A camera cradle swings between two arms. A servo holds one side; on the other a ball bearing sits in the arm. Design the journal that joins the cradle to that bearing.

From the outer face of the cradle's cheek, outward positive:

- Cheek: 4 mm thick, with a reamed 8 mm hole.
- Arm: from 2 to 7 mm.
- Bearing 6800, 10 x 19 x 5 mm, flush in the arm. Its inner ring is 12.9 mm across and is pressed on; only this ring may be touched.
- An M4 screw on the axis clamps the journal to the cheek, with a serrated flange nut, 10 mm across its flange, on the cheek's inner face.
- Load: 50 N sideways if somebody knocks the cameras.
- Slow swing through 124 degrees, indoors.
- 50 a year.

The bearing seat decides the material. It is turned to k5, 10.001 to 10.007 mm, for a light press, and drawn at the middle, 10.004 mm. A seat of 10.01 mm would be 0.003 mm over the top of k5 and could take up the bearing's play; a coating would spoil the fit too. Stainless 303 turns well and needs none.

From the cheek outward there is a collar 2 mm long, which bridges the gap to the arm. Its 12.9 mm diameter matches the inner ring, so it stays clear of the outer one. The seat follows for 5 mm, the bearing's full width, with a chamfer for pressing.

Inward, a pilot of 7.96 mm enters the reamed hole by 3 mm. It stops 1 mm short of the far side, so the nut clamps the cheek and not the pilot.

A 4.5 mm bore passes the M4 screw and leaves 1.7 mm of wall at the pilot, plenty for 50 N. The journal is turned, drilled and parted off first; then the pilot is turned.

The model, in FreeCAD:

```python
"""Tilt sleeve. The journal on the left cheek: its bearing is bonded in the arm where it comes to lie, so that only the servo locates the cradle."""

import FreeCAD as App
import Part
from FreeCAD import Vector

CLEARANCE = {2: 2.4, 2.5: 2.9, 3: 3.4, 4: 4.5, 5: 5.5, 6: 6.6}
BEARINGS = {"6800": (10, 19, 5, 12.9), "6805": (25, 37, 7, 28.8)}  # bore, outside, width, inner ring
SEAT = 0.004  # the bearing seat over its nominal size: the middle of k5, which at 10 mm is 0.001 to 0.007
SLIP = 0.04  # a sliding seat or a spigot under its nominal size
YOKE_HALF = 58
YOKE_T = 5
CRADLE_HALF = 51
SLEEVE_PILOT = 8
SLEEVE_PILOT_L = 3


def turned(profile):
    """A body of revolution about z from (diameter, z) corners."""
    points = [Vector(d / 2, 0, z) for d, z in profile]
    face = Part.Face(Part.makePolygon(points + [points[0]]))
    return face.revolve(Vector(0, 0, 0), Vector(0, 0, 1), 360)


SMALL_LEAD_IN = 0.3
TILT_SEAT_D, TILT_COLLAR_D = BEARINGS["6800"][0], BEARINGS["6800"][3]
TILT_GAP, TILT_SLEEVE_L = YOKE_HALF - YOKE_T - CRADLE_HALF, YOKE_HALF - CRADLE_HALF
TILT_SLEEVE_PROFILE = [
    (SLEEVE_PILOT - 2 * SMALL_LEAD_IN, -SLEEVE_PILOT_L), (SLEEVE_PILOT - SLIP, SMALL_LEAD_IN - SLEEVE_PILOT_L), (SLEEVE_PILOT - SLIP, 0), (TILT_COLLAR_D, 0),
    (TILT_COLLAR_D, TILT_GAP), (TILT_SEAT_D + SEAT, TILT_GAP), (TILT_SEAT_D + SEAT, TILT_SLEEVE_L - SMALL_LEAD_IN), (TILT_SEAT_D - 2 * SMALL_LEAD_IN, TILT_SLEEVE_L),
]

sleeve = turned([(CLEARANCE[4], -SLEEVE_PILOT_L), *TILT_SLEEVE_PROFILE, (CLEARANCE[4], TILT_SLEEVE_L)])

result = sleeve
Part.show(result)
```
